- Keeps a cabinet door flat against its gasket, on the electronics cabinets of a container carrier.
- Door: flat sheet 790 wide, 770 high and 3 thick. The part is fixed to its inner face.
- Door's fastenings: two screws 30 above its lower edge, 295 either side of the middle, and two latches on its top edge, 315 either side.
- Datum: the middle of the door's lower edge.
- Cabinet opening: 740 wide, from 50 to 745 above the datum, with 10 mm corner radii. The door's inner face stands 4 mm in front of it.
- The gasket lies on the door outside the opening, so the part has to enter the opening when the door shuts.
- Equipment starts well behind the opening.
- Rain that gets past the gasket must be able to run out.
- 300 a year.

A 3 mm sheet bows between its fastenings and lets the foam go slack. A 4 x 30 flat bar standing on edge has a stiffness of 4 x 30³ / 12 = 9,000 mm⁴. A 50 mm strip of the door has 112.

The bar runs round the door just inside the opening, with 4 mm of play on all sides, so it supports the sheet right beside the gasket. It reaches 26 mm into the cabinet.

It is bent from one length of S235 bar across its thin side, with 20 mm radii at the bar's middle. These keep the corners clear of the opening's own radii. The two ends meet at the middle of the lower edge and are butt-welded there. Water drains through two 10 mm holes in the lower run, 198 mm either side of the middle. They lie in the middle of the bar's 30 mm width, where each takes only 4 x 10³ / 12 = 333 of the 9,000 mm⁴, or 4%.

A 40 mm gap between the ends would drain the water and save the weld. But it would lie midway between the two screws, where the lower edge bends most, and leave only the sheet there. Under an even load between the screws, 590 mm apart, an unbroken bar bows in proportion to 5 x 590⁴ / (384 x 9,000) = 175,000. The kink of a 50 mm strip of sheet in the gap would add 40 x 590³ / (32 x 112) = 2,290,000, 13 times as much, and the lower gasket could go slack.

CAD program (OpenSCAD, mm):

```openscad
// Tall door rib.

$fn = 96;

DOOR_LAP = 25;
DOOR_RIB = [4, 30];  // a flat bar on edge keeps a door flat against its gasket
DOOR_RIB_R = 20;
DOOR_RIB_PLAY = 4;
DOOR_RIB_DRAIN_D = 10;  // two holes in its lower run let water drain
SILL = 50;

// The tall cabinet's door
width = 790;
cab_low = 330;
cab_high = 1100;

// The middle of the bar that runs round a door, just inside its opening
inset = DOOR_RIB_PLAY + DOOR_RIB[0] / 2;
x = width / 2 - DOOR_LAP - inset;
low = SILL + inset;
high = cab_high - cab_low - DOOR_LAP - inset;

// The bar's middle line as a filled outline, grown by d
module rib_outline(d) {
    offset(r = DOOR_RIB_R + d)
        translate([-x + DOOR_RIB_R, low + DOOR_RIB_R])
            square([2 * (x - DOOR_RIB_R), high - low - 2 * DOOR_RIB_R]);
}

module rib() {
    difference() {
        linear_extrude(height = DOOR_RIB[1], center = true)
            difference() {
                rib_outline(DOOR_RIB[0] / 2);
                rib_outline(-DOOR_RIB[0] / 2);
            }
        for (side = [-1, 1])
            translate([side * width / 4, low, 0])
                rotate([90, 0, 0])
                    cylinder(d = DOOR_RIB_DRAIN_D, h = 2 * DOOR_RIB[0], center = true);
    }
}

rib();
```
